In our motor's stator, each of the nine slots holds the sides of two neighbouring coils that belong to different phases. We need something between them that keeps the phases apart if enamel is damaged.

Taking the motor's axis as datum, the slot's middle is free from radius 12.9 to 24.9 mm. The gap between the two coils is at least 0.55 mm. The core is 55 mm long. The end turns swing round the teeth just beyond it, and a circuit board lies 6 mm past one end.

The piece goes in lengthwise after the coils are in place, and casting resin must then flow past it on both sides. The amplifier's pulses reach about 325 V; the winding may reach 155 °C. Quantity: 270,000 a year.

A flat strip of film does this, with no fold or forming. It is polyester faced with aramid paper, for the 155 °C, and is cut on a steel-rule die.

At 0.25 mm thick it takes less than half of the 0.55 mm gap, which leaves 0.15 mm on each side for resin. The strip is 11.6 mm wide. Centred at radius 18.8 mm it spans 13.0 to 24.6 mm, so it nearly fills the slot's depth and wire has no easy way round its edges.

Its length is 61 mm: 3 mm past the core at each end, where the coils are still side by side, and 3 mm short of the board. Corners of 1 mm radius keep it from catching as it slides in.

CAD program (CadQuery, mm):

```python
"""Phase separator.

The origin is the strip's centre, 18.8 mm from the motor's axis and midway along the core.
x runs along the motor's axis, y outward along the radius and z across the slot.
"""

import cadquery as cq

SHEET_T, SHEETS = 0.5, 110  # each stack is gauged to +-0.25 before it is welded, by adding or dropping sheets
STACK_L = SHEET_T * SHEETS
SEPARATOR_T = 0.25
SEPARATOR_W = 11.6
SEPARATOR_OVER = 3
SEPARATOR_CORNER_R = 1

result = (
    cq.Workplane("XY")
    .box(STACK_L + 2 * SEPARATOR_OVER, SEPARATOR_W, SEPARATOR_T)
    .edges("|Z")
    .fillet(SEPARATOR_CORNER_R)
)
```
